Each track unit of a small snow truck needs a side plate on its outer face that hangs the unit's frame from a bearing on the drive axle. 20,000 a year.

Coordinates are (forward, up) from the axle; depths are from the belt's middle. The bearing is 23 mm outside, with a 24.5 x 0.8 mm flange on its inner end, at depth 10.2 to 11. Behind it the sprocket on the axle has a shoulder at depth 10, which keeps the bearing from sliding inward. The plastic frame's bosses end at depth 11, at (±25, -9) and (±27.5, -16.5), and take 2.5 mm screws. A cover lies on the outside, with M2.5 screws at (±15.5, 0) and (0, -15.5) that reach 3 mm past it.

Keep clear of the belt, whose inner face passes 19.8 mm above the axle. Keep clear too of two round bosses of 8.6 mm, which reach depth 13 at (20.3, -27.0) and (-31.5, -25.1). On the other side of the truck these are mirrored. The plate's share of a knock is 25 N. Snow and grit; it shows.

A flat part with holes, 20,000 a year and in view: I blank it from 2.5 mm aluminium 5052 and anodise it. The bearing's seat is reamed to 23 mm after blanking, as a pierced edge is too rough to hold a bearing square. The bearing's flange lies behind the plate, trapped against its inner face, so no clip is needed.

The outline is an arch over the bearing with two wings down to the frame's screws. It is symmetrical, so one plate serves both sides of the truck, and the lower corners are rounded to pass the bosses in either hand. At least 3.5 mm of metal stays between the bearing and the outer edge, and 2 mm beside the smallest holes, ample for 25 N, and the top edge is nearly 5 mm below the belt.

The wing holes are 2.7 mm, so the screws pass freely into the frame. The three cover holes are tapped M2.5 in the plate itself: 2.5 mm gives more than five turns, and saves nuts that nobody could reach. Two 1.5 mm holes are drilled below the bearing.

CAD program (OpenSCAD, mm):

```openscad
// Outer plate: x forward and y up from the axle, z outward from the plate's inner face, which lies at depth 11.

$fn = 96;
eps = 0.01;

TRACK_BEARING = [17, 23, 4];
PLATE = 2.5;
WING_SCREWS = [for (s = [1, -1], p = [[25, -9], [27.5, -16.5]]) [s * p[0], p[1]]];
COVER_LUG_R = 15.5;
COVER_LUGS = [0, 180, 270];
PLATE_HOLES = [for (s = [1, -1]) [s * 11.5, -8.5]];
PLATE_HOLE = 1.5;

function polar(r, angle, centre = [0, 0]) = centre + r * [cos(angle), sin(angle)];

// An outline from one half of it, mirrored about the y axis; a third number is a corner's radius.
function both_sides(half) =
    concat(half, [for (i = [len(half) - 1 : -1 : 0]) [-half[i][0], half[i][1], half[i][2]]]);

function xy(p) = [p[0], p[1]];
function unit(v) = v / norm(v);

// The arc that rounds corner p, on the way from point a to point b.
function corner(a, p, b, r) =
    let (
        u = unit(a - p),
        v = unit(b - p),
        angle = acos(u * v),
        centre = p + unit(u + v) * r / sin(angle / 2),
        start = p + u * r / tan(angle / 2) - centre,
        a0 = atan2(start[1], start[0]),
        turn = (u[0] * v[1] - u[1] * v[0] < 0 ? 1 : -1) * (180 - angle),
        n = max(2, ceil(abs(turn) * $fn / 360))
    )
    [for (i = [0 : n]) polar(r, a0 + turn * i / n, centre)];

module outline(points) {
    n = len(points);
    polygon([
        for (i = [0 : n - 1])
            each corner(xy(points[(i + n - 1) % n]), xy(points[i]),
                        xy(points[(i + 1) % n]), points[i][2])
    ]);
}

module hole(centre, d) {
    translate([centre[0], centre[1], -eps])
        cylinder(d = d, h = PLATE + 2 * eps);
}

PLATE_WING = [[32.8, -20.3, 3.9], [20, -21.5, 10], [8, -19.6, 10]];
OUTER_PLATE = both_sides(concat([[6.3, 15, 8], [30, -8.6, 4]], PLATE_WING));
COVER_HOLES = [for (angle = COVER_LUGS) polar(COVER_LUG_R, angle)];

module plate() {
    difference() {
        linear_extrude(PLATE) outline(OUTER_PLATE);
        hole([0, 0], TRACK_BEARING[1]);
        for (centre = WING_SCREWS) hole(centre, 2 * 1.35);
        for (centre = COVER_HOLES) hole(centre, 2.5);
        for (centre = PLATE_HOLES) hole(centre, PLATE_HOLE);
    }
}

plate();
```
